- Turns a hand knob's 300° into 40 mm of cutter height on a mower.
- Datum: the thrust face of a fixed guide plate above the drum; z upward on the knob's axis.
- Follower: a rounded nose of 3 mm radius on the cutter carriage, at 34.5 mm from the axis. Its top travels from z −45.5 to −5.5, pressed upward with up to 28 N.
- Guide plate: 3 mm thick, its underside at z 3. Round the shaft hole, Ø16.8, a ring Ø23 reaches down to z 0; its end is the thrust face. Two fixed stops reach down to z 0.5 beside the ring, between 22 and 28 mm radius, with 310° free between them.
- A grip ring on the shaft, from z 6.3 to 7.5, keeps the drum in the guide plate.
- A leaf spring's nose, at 39.5 mm radius, presses down from the plate to hold each setting.
- Housing roof: Ø16.6 sleeve from z 18.5 to 28.5, with an O-ring 16 × 2.
- Knob: D-shaped socket, Ø13, flat 5 mm from the axis, from z 29.5 to 38.5.
- Room: 45 mm radius beside the disc, where the boss for the leaf spring's screw hangs from the plate.
- 40,000 a year; dry inside, wet at the knob.

Ramp, detent, stop and shaft all turn together, so I mould them as one piece. Acetal slides well on the carriage and in the sleeve, and hardly swells.

The ramp is a curved wall under a disc. It climbs 40 mm in 300° at 34.5 mm radius, a slope of 12.5°. That turns easily but isn't safely self-locking: 28 N × 0.22 × 0.0345 m pushes back with 0.2 N m. So the disc's upper rim carries 36 teeth, 1.4 mm high, for the leaf spring. Each click is 10°, or 1.3 mm of height.

The disc is 86 mm wide and 3.4 mm thick, and runs against the thrust face. A lug on top, between 22 and 28 mm radius, meets the fixed stops at both ends.

The shaft is about 16 mm thick for sleeve and O-ring, and ends in a tapered D for the knob. It is hollow from below, which keeps the walls even and avoids sink marks on the sealing surface.

CAD program (FreeCAD, mm):

```python
"""Height drum. A toothed disc with a helical ramp below and the knob's shaft above.

Here z = 0 is the ground under the mower; the thrust face, the brief's z = 0, lies at DRUM_Z = 193.5.
"""

import math
import FreeCAD as App
import Part
from FreeCAD import Vector

DRAFT = 1
SMALL_CORNER = 1.2
CUT_TRAVEL = 40
KNOB_SWING = 300
CAM_R, FOLLOWER_Z, FOLLOWER_R = 34.5, 165, 3
DRUM_R, DRUM_Z, DRUM_T, TEETH, TOOTH = 43, 193.5, 3.4, 36, 1.5
STUB_D = 13
STUB_FLAT = 5
STUB_Z = (223, 232)
ORIGIN, UP = Vector(0, 0, 0), Vector(0, 0, 1)


def tan(degrees):
    return math.tan(math.radians(degrees))


def around(count, start=0):
    return [start + 360 * k / count for k in range(count)]


def rounded(points, radii):
    """Straight lines through points, their corners rounded."""
    corners = []
    for k, (p, r) in enumerate(zip(points, radii)):
        if r <= 0:
            corners.append((p, None, p))
            continue
        a = (points[k - 1] - p).normalize()
        b = (points[(k + 1) % len(points)] - p).normalize()
        half = math.acos(a.dot(b)) / 2
        reach = r / math.tan(half)
        corners.append((p + a * reach, p + (a + b).normalize() * (r / math.sin(half) - r), p + b * reach))
    edges = []
    for k, (start, middle, end) in enumerate(corners):
        if middle is not None:
            edges.append(Part.Arc(start, middle, end).toShape())
        edges.append(Part.LineSegment(end, corners[(k + 1) % len(corners)][0]).toShape())
    return Part.Wire(edges)


def profile(*corners, y=0):
    """An upright face from corners (x or r, z, radius), to revolve or to extrude along y."""
    return Part.Face(rounded([Vector(c[0], y, c[1]) for c in corners], [c[2] if len(c) > 2 else 0 for c in corners]))


def across(corners, y0, y1):
    """A side profile drawn out from y0 to y1."""
    return profile(*corners, y=y0).extrude(Vector(0, y1 - y0, 0))


def turned(*corners):
    return profile(*corners).revolve(ORIGIN, UP, 360)


def sector(r0, r1, z0, z1, middle, span):
    face = profile((r0, z0), (r1, z0), (r1, z1), (r0, z1))
    return face.revolve(ORIGIN, UP, span).rotated(ORIGIN, UP, middle - span / 2)


def ramp(angle):
    """Height of the drum's ramp at an angle; the follower stands at 90."""
    slope = math.atan(CUT_TRAVEL / math.radians(KNOB_SWING) / (CAM_R - 1.4))
    return FOLLOWER_Z + FOLLOWER_R / math.cos(slope) + (angle - 90) * CUT_TRAVEL / KNOB_SWING


def stub(z0, z1):
    """The D-shaped end of the drum's shaft."""
    inset = (z1 - z0) * tan(DRAFT)
    wires = []
    for z, d in ((z0, 0), (z1, inset)):
        x0, x1, y = STUB_FLAT - 20 + d, STUB_FLAT - d, 10 - d
        wires.append(Part.makePolygon([Vector(x0, -y, z), Vector(x1, -y, z), Vector(x1, y, z), Vector(x0, y, z), Vector(x0, -y, z)]))
    peg = Part.makeCone(STUB_D / 2, STUB_D / 2 - inset, z1 - z0, Vector(0, 0, z0))
    return peg.common(Part.makeLoft(wires, True, True))


under, angles = DRUM_Z - DRUM_T, [90 - KNOB_SWING / 2 - 10 + k * (KNOB_SWING + 15) / 32 for k in range(33)]
sections = []
for a in angles:
    thin = 1.75 - (under + 1 - ramp(a)) * tan(0.55)
    section = profile((CAM_R - thin, ramp(a)), (CAM_R + thin, ramp(a)), (CAM_R + 1.75, under + 1), (CAM_R - 1.75, under + 1))
    sections.append(section.OuterWire.rotated(ORIGIN, UP, a))
tooth = across([(-2.6, DRUM_Z - 0.1), (2.6, DRUM_Z - 0.1), (0.2, DRUM_Z + TOOTH - 0.1), (-0.2, DRUM_Z + TOOTH - 0.1)], DRUM_R - 6, DRUM_R - 0.2)

drum = Part.makeLoft(sections, True, False, False, 8)
ramp_end = across([(3, ramp(angles[0]) - 2), (-1, ramp(angles[0]) - 2), (-0.1, under + 2), (3, under + 2)], 25, 45)
drum = drum.cut(ramp_end.rotated(ORIGIN, UP, angles[0] - 90))
disc = turned((0, under), (DRUM_R, under), (DRUM_R, DRUM_Z), (8.3, DRUM_Z, SMALL_CORNER), (8, STUB_Z[0] - 0.8), (7.3, STUB_Z[0]), (0, STUB_Z[0]))
drum = drum.fuse(disc).removeSplitter()

# The two long edges where the ramp meets the disc
roots = [e for e in drum.Edges if CAM_R < e.Length < 2 * math.pi * CAM_R and abs(e.CenterOfMass.z - under) < 0.01]
drum = drum.makeFillet(SMALL_CORNER, roots)

teeth = [tooth.rotated(ORIGIN, UP, a) for a in around(TEETH, 180 / TEETH)]
drum = drum.multiFuse([stub(*STUB_Z), sector(22, 28, DRUM_Z - 1, DRUM_Z + 2.5, 180, 10)] + teeth).removeSplitter()
bore = turned((0, under), (5.6, under), (5.3, STUB_Z[0] - 3, SMALL_CORNER), (3.2, STUB_Z[0] - 2), (3, STUB_Z[1] - 2, SMALL_CORNER), (0, STUB_Z[1] - 2))

result = drum.cut(bore)
Part.show(result)
```
